This is the floor of a small heated bath that wets glass fibre with resin on a moving machine arm. Measured from its middle, the arm has four tapped M6 holes at ±165 mm along and ±35 mm across. A drip tray, 197 mm wide inside, lies between arm and bath. On the floor stand the bath's side walls, with outer faces 140 mm apart, and its end walls, with outer faces 300 mm apart. Water at 60 °C fills the space directly above the floor and must not leak. The full bath weighs about 15 kg, and fibre and acceleration push it about with less than 150 N. It is wiped with solvent. Six are made yearly.

Warm water stands on this plate and solvent runs over it, so it is 304 stainless, which can also be welded tight to walls of the same steel. A flat laser-cut blank is enough: 360 × 152 mm, 3 mm thick, with 8 mm corner radii.

The size follows from the welds and screws. Across, it stands 6 mm out beyond each side wall, which gives a fillet weld a ledge along the whole seam. It still leaves 45 mm in all within the drip tray. Lengthwise it runs 30 mm past each end wall. These two lugs hold the four 6.6 mm holes, 15 mm outside the walls, so no screw passes through the water space and none needs a seal.

The load is small: 150 N shared by four M6 screws. With 3 mm the plate is stiff enough to handle and weld without a frame.

CAD program (CadQuery, mm):

```python
"""Bath base."""

import cadquery as cq

SIDES = (-1, 1)
CLEAR = {3: 3.4, 4: 4.5, 5: 5.5, 6: 6.6, 8: 9, 10: 11, 12: 13.5, 16: 17.5, 20: 22}  # ISO 273


def grid(width, height, u=0, v=0):
    return [(u + a * width / 2, v + b * height / 2) for a in SIDES for b in SIDES]


BATH = (300, 134, 130)
BATH_T = 3
BATH_LUG = 30
BATH_SCREW_Y = 35
BATH_SCREWS = grid(BATH[0] + BATH_LUG, 2 * BATH_SCREW_Y)

result = (
    cq.Workplane("XY")
    .rect(BATH[0] + 2 * BATH_LUG, BATH[1] + 6 * BATH_T)
    .extrude(BATH_T)
    .edges("|Z")
    .fillet(8)
    .faces(">Z")
    .workplane(origin=(0, 0, BATH_T))
    .pushPoints(BATH_SCREWS)
    .hole(CLEAR[6])
)
```
